In a gripper, one actuator rod has to swing two cranks at once. Design the piece that joins them.

Take the rod's shoulder as the datum. Above it the rod has an M3 thread 5 mm long. Two pins, 2.5 mm in diameter and 14 mm long, must be held square to the rod, 9 mm to each side of it and 3.5 mm above the shoulder. Each pin runs at both ends in the slots of a crank made of two 3 mm plates, 8.4 mm apart. The piece moves between those plates over 11 mm, and at either end of that the cranks lean 23° from square to the rod.

The rod pushes and pulls with 80 N, at most 120 N. The gripper works indoors, six hours a day. 100 a year.

The pins must not work loose under a load that reverses all day, and the M3 thread has only 5 mm to hold. Steel C45 suits both, so the bar is cut by laser from plate ground to 8 mm, then drilled, reamed and tapped in a jig.

Its thickness leaves 0.2 mm to each crank plate. Plate as rolled can be over 8.4 mm thick and would jam there, so it is ground to 8 mm, +0/−0.1, before it is cut. The pins stick out 3 mm on both sides, into the plates' slots.

The outline is 25 × 7 mm with rounded corners. At 7 mm high, the pins lie in the middle, 3.5 mm above the shoulder, with 2.25 mm of steel above and below. The holes are 2.48 mm, a press fit of 0.02 mm. The M3 thread goes right through.

At 120 N each pin end carries 30 N along the rod. Where the cranks lean 23°, their slots press with 30 / cos 23° = 32.6 N, about 1.6 mm out. That bends the pin with 32.6 × 1.6 / 1.53 = 34 MPa, so a thicker pin isn't needed.

The model, in CadQuery:

```python
"""Crosshead. The origin lies midway between the pins, 3.5 mm above the rod's shoulder; y runs up along the rod, z along the pins."""

import cadquery as cq

PRESS = 0.02

CROSS_Y = 9
CROSS_PIN = 2.5
KNUCKLE_T = 8

head = (
    cq.Workplane("XY")
    .box(2 * (CROSS_Y + 3.5), 7, KNUCKLE_T)
    .edges("|Z")
    .fillet(2)
    .faces(">Z")
    .workplane(origin=(0, 0, 0))
    .pushPoints([(side * CROSS_Y, 0) for side in (-1, 1)])
    .hole(CROSS_PIN - PRESS)
    .faces("<Y")
    .workplane(origin=(0, 0, 0))
    .hole(3)
)

result = head
```
